A servo sits inside an aircraft's tailplane, which is filled with poured foam after its skins are closed. This part stays in the foam, keeps a free bay for the servo and holds its cover.

- Inside depth of the tailplane: about 34 mm. The lower skin is 0.8 mm thick, with an opening of 96.6 × 76.6 mm.
- Servo: 66 × 54 × 26 mm. It hangs on a cover of 95 × 75 × 2 mm with four holes for M3, 85 × 65 mm apart, and comes out downward.
- Its 4 mm lead needs a full turn of slack beside the servo, on the output shaft's side.
- A 14 mm cable duct arrives from that side, 28 mm ahead of the output shaft. A waxed rod leaves it in the foam: it reaches into the mount during the pour, fills the hole there, and is then drawn out.
- Push rod: 400 N fore and aft at stall, 17 mm below the servo's lower face.
- Foam must not get in while it rises.
- 40 a year.

Frame, hood and lead pocket would be several pieces in sheet. Sintered in PA12 they are one, with no seam between them for foam to find.

A frame of 106 × 86 mm is bonded round the opening. Its 2 mm plate has a 77 × 57 mm window, through which the servo passes with 1.5 mm to spare. A skirt, trimmed to the skin's inner curve, bridges the gap down to it.

Four 9 mm bosses hold threaded inserts for the cover's screws. The rod's 400 N, acting 17 mm below, tips the cover with 6.8 N m. Over the 65 mm pitch that is 52 N a screw.

The hood has 1 mm walls, since it only has to keep the foam out. It clears the servo's top by 1.5 mm, but a roof of 77 × 57 mm, held at its edges, sags that far at about 12 kPa, and rising foam can press harder. So before the pour a waxed block of 76 × 56 × 27 mm with rounded corners goes in through the window, and the cover holds it there until the foam has set. The bay is 27.5 mm deep over the cover, so the roof comes to rest on the block after 0.5 mm, and the servo keeps 1 mm. The block is then drawn out and serves for the next tailplane; it is a tool, and no part of the model. Beside the servo the hood widens into a pocket of 72 × 64 mm for the turn of lead, and the duct opens straight into that. The pocket's roof has no block under it and sags about 2 mm at the same 12 kPa. That does no harm: the pocket is about 27 mm deep, and the lead takes 8 mm where it crosses itself. The pocket has no floor: outside the frame its 1 mm edge stands on the skin, and must be bonded there along its whole length, or foam gets in under it.

The model, in build123d:

```python
"""Elevator servo mount, at its place in the aircraft: x runs to the left, y aft from the nose tip, z up from the ground."""

import math
from build123d import *

BOND = 0.12  # glue line on a formed skin
SURFACE_CHORD, SURFACE_HALF, EDGE_HALF, HINGE_V = 75, 12, 0.7, 0.85
SURFACE_STATIONS = (-155, 155)
LINK = 85
BIG_SERVO = (66, 38, 16, 26)
SERVO_NOSE = 4
MOUNT_T = 2
MOUNT_SKIRT = 5.5
MOUNT_BOSS = (9, 7)
HOOD_WALL = 1  # during the pour a waxed block of 76 x 56 x 27, held by the cover, props the roof over the servo
LEAD_POCKET = ((-62, -66, -30), (10, -2, 14.5))
BOOM_Z = 618
TAIL_WALL = 0.8
STAB_LE, STAB_CHORD, STAB_THICK, STAB_HALF = 2466, 294, 37, 467
STAB_CABLE_Y = 2572
STAB_CABLE_D = 14
X = Vector(1, 0, 0)
Z = Vector(0, 0, 1)


def steps(a, b, count):
    return [a + (b - a) * k / (count - 1) for k in range(count)]


def where(rising, low=0.0, high=1.0):
    """Where a rising function passes zero."""
    for _ in range(24):
        middle = (low + high) / 2
        low, high = (middle, high) if rising(middle) < 0 else (low, middle)
    return middle


def closed(*runs):
    """A flat face bounded by runs of points: each run is a smooth curve, and straight lines join the runs."""
    edges = []
    for run, following in zip(runs, runs[1:] + runs[:1]):
        if len(run) > 1:
            edges.append(Edge.make_spline(run, parameters=list(range(len(run)))))
        if (run[-1] - following[0]).length > 1e-6:
            edges.append(Edge.make_line(run[-1], following[0]))
    return Face(Wire(edges))


def zone(low, high, place=Location()):
    """A box between two corners."""
    return place * Solid.make_box(*(Vector(high) - Vector(low)), Plane(low))


def bores(holes):
    """Drilled holes, each given by its start, direction, diameter and depth."""
    return [Solid.make_cylinder(d / 2, depth, Plane(origin=start, z_dir=way)) for start, way, d, depth in holes]


def normal(surface, station, v):
    along = surface(station + 0.5, v) - surface(station - 0.5, v)
    return along.cross(surface(station, min(v + 1e-3, 1)) - surface(station, max(v - 1e-3, 0))).normalized()


def sunk(surface, station, v, depth, axis):
    """The point of a section, square to the axis, that lies depth under the surface."""
    if not depth:
        return surface(station, v)
    n = normal(surface, station, v)
    flat = n - axis * n.dot(axis)
    return surface(station, v) + flat * (depth / flat.dot(flat))


def foil(v, chord, thick, camber=0, flap=SURFACE_CHORD, hinge_half=SURFACE_HALF, edge=EDGE_HALF):
    """A point on one side of an airfoil, as distance and height: a round nose, a faired middle and a straight wedge behind the hinge."""
    crest, hinge, wedge = 0.3 * chord, chord - flap, (hinge_half - edge) / flap
    if v >= HINGE_V:
        aft = flap * (v - HINGE_V) / (1 - HINGE_V)
        return hinge + aft, hinge_half - wedge * aft
    s = hinge * (1 - math.cos(v / HINGE_V * math.pi / 2))
    if s < crest:
        x = s / chord
        half = thick / 2 * (2.969 * math.sqrt(x) - 1.26 * x - 3.516 * x ** 2 + 2.843 * x ** 3 - 1.015 * x ** 4)  # NACA four-digit nose
    else:
        u = (s - crest) / (hinge - crest)
        half = thick / 2 + (hinge_half - thick / 2) * u * u * (3 - 2 * u) - wedge * (hinge - crest) * u * u * (u - 1)
    return s, half + camber * chord * 6.75 * (s / hinge) * (1 - s / hinge) ** 2


def stab_point(x, v, up, depth=0):
    def surface(x, v):
        s, h = foil(v, STAB_CHORD, STAB_THICK)
        return Vector(x, STAB_LE + s, BOOM_Z + up * h)
    p = sunk(surface, x, v, -up * depth, X)
    return p if v else Vector(x, p.Y, BOOM_Z)


def side_line(point, station, up, depth=0, end=None, first=0):
    """One side of an airfoil from its nose to its trailing edge, or to y = end."""
    last = 1 if end is None else where(lambda v: point(station, v, up, depth).Y - end)
    return [point(station, v, up, depth) for v in steps(first, last, 21)]


def point_at(point, station, y, up, depth=0):
    return point(station, where(lambda v: point(station, v, up, depth).Y - y), up, depth)


def airfoil(point, station, depth=0, end=None, first=0):
    return closed(side_line(point, station, 1, depth, end, first)[::-1], side_line(point, station, -1, depth, end, first))


ELEVATOR = Pos(0, STAB_LE + STAB_CHORD - SURFACE_CHORD, BOOM_Z)
ELEVATOR_HORN = ELEVATOR * Pos(SURFACE_STATIONS[0], 0, 0)


def spot(place, x=0, y=0, z=0):
    return (place * Pos(x, y, z)).position


def heading(place, own):
    return spot(place, *own) - spot(place)


def servo_outline(size, margin):
    """Centre and sides of the rectangle that lies a margin outside a servo and its arm."""
    length, ahead, behind, _ = size
    return ((SERVO_NOSE + length - 4) / 2, (behind - ahead) / 2), (SERVO_NOSE + length + 4 + 2 * margin, ahead + behind + 2 * margin)


WINDOW_MARGIN, COVER_SCREW_MARGIN, COVER_MARGIN, MOUNT_MARGIN = 1.5, 5.5, 10.5, 16


def cover_holes(size):
    (x, y), (w, h) = servo_outline(size, COVER_SCREW_MARGIN)
    return [(x + i * w / 2, y + j * h / 2) for i in (-1, 1) for j in (-1, 1)]


def servo_seat(horn, size, inner):
    """Where a servo lies: one link ahead of its hinge, on a mount that follows the inside of the skin. inner gives the skin's point under any point."""
    (cx, cy), (w, h) = servo_outline(size, MOUNT_MARGIN)
    height = lambda x, y: spot(horn.inverse(), *inner(spot(horn, x, y))).Z
    y = -LINK
    for _ in range(2):
        slope = (height(cx, y + cy + h / 2) - height(cx, y + cy - h / 2)) / h
        z = max(height(cx + a, y + cy + b) - slope * (cy + b) for a in steps(-w / 2, w / 2, 3) for b in (-h / 2, h / 2)) + 0.2 + size[3] / 2 * math.hypot(1, slope)
        y = -math.sqrt(LINK ** 2 - z ** 2)
    return horn * Location((0, y, z), (math.degrees(math.atan(slope)), 0, 0))


ELEVATOR_SERVO = servo_seat(ELEVATOR_HORN, BIG_SERVO, lambda p: point_at(stab_point, p.X, p.Y, -1, TAIL_WALL))


def window(low, high, width, radius, x=0):
    with BuildSketch() as hole:
        with Locations((x, (low + high) / 2)):
            RectangleRounded(width, high - low, radius)
    return hole.sketch


def holes(d, *centres):
    with BuildSketch() as pattern:
        with Locations(*centres):
            Circle(d / 2)
    return pattern.sketch


def flat(thickness, outline, *cutouts):
    with BuildPart() as plate:
        with BuildSketch():
            add(outline)
            for cutout in cutouts:
                add(cutout, mode=Mode.SUBTRACT)
        extrude(amount=thickness / 2, both=True)
    return plate.part


def grown_zone(corners, grow, place):
    return zone(Vector(corners[0]) - Vector(grow, grow, grow), Vector(corners[1]) + Vector(grow, grow, grow), place)


def servo_bay(seat, *boxes):
    """The room that a mount's hood keeps free of foam, as a function of how far it is grown."""
    (x, y), (w, h) = servo_outline(BIG_SERVO, WINDOW_MARGIN)
    (*_, low), (*_, high) = LEAD_POCKET
    return lambda grow: [grown_zone(corners, grow, seat) for corners in (((x - w / 2, y - h / 2, low), (x + w / 2, y + h / 2, high)), LEAD_POCKET, *boxes)]


ELEVATOR_BAY = servo_bay(ELEVATOR_SERVO)
STAB_DUCT = (Vector(-STAB_HALF, STAB_CABLE_Y, BOOM_Z), X, STAB_CABLE_D, spot(ELEVATOR_SERVO).X + STAB_HALF - 40)


def servo_rectangle(size, margin, radius):
    centre, sides = servo_outline(size, margin)
    return window(centre[1] - sides[1] / 2, centre[1] + sides[1] / 2, sides[0], radius, centre[0])


def mount_frame(seat, size, grow=0):
    """A plate round a servo, with a skirt down to the skin and four bosses."""
    boss, high = MOUNT_BOSS
    with BuildPart() as frame:
        extrude(servo_rectangle(size, MOUNT_MARGIN + grow, 10), amount=MOUNT_T + grow)
        extrude(servo_rectangle(size, MOUNT_MARGIN + grow, 10), amount=-MOUNT_SKIRT - grow)
        extrude(holes(boss + 2 * grow, *cover_holes(size)), amount=high + grow)
    return seat * Pos(0, 0, -size[3] / 2) * frame.part


def servo_mount(seat, size, hood, room, inside, *ducts):
    """It is bonded over the skin's opening and stays in the foam, which its hood keeps off servo and lead; the cover is screwed to its inserts"""
    floor = seat * Pos(0, 0, -size[3] / 2)
    with BuildPart() as mount:
        add(hood)
        add(room + bores(ducts), mode=Mode.SUBTRACT)
        add(mount_frame(seat, size))
        add(floor * Pos(0, 0, MOUNT_T / 2) * flat(MOUNT_T, servo_rectangle(size, WINDOW_MARGIN, 2)), mode=Mode.SUBTRACT)
        add(floor * Pos(0, 0, -MOUNT_SKIRT) * flat(2 * MOUNT_SKIRT, servo_rectangle(size, COVER_MARGIN + 0.8, 5)), mode=Mode.SUBTRACT)
        add(bores([(spot(floor, *at), heading(floor, Z), 4, MOUNT_BOSS[1] - 1) for at in cover_holes(size)]), mode=Mode.SUBTRACT)
        add(inside, mode=Mode.INTERSECT)
    return mount.part


result = servo_mount(ELEVATOR_SERVO, BIG_SERVO, ELEVATOR_BAY(HOOD_WALL), ELEVATOR_BAY(0), Solid.extrude(airfoil(stab_point, -STAB_HALF, TAIL_WALL + BOND, spot(ELEVATOR).Y), X * STAB_HALF), STAB_DUCT)
```
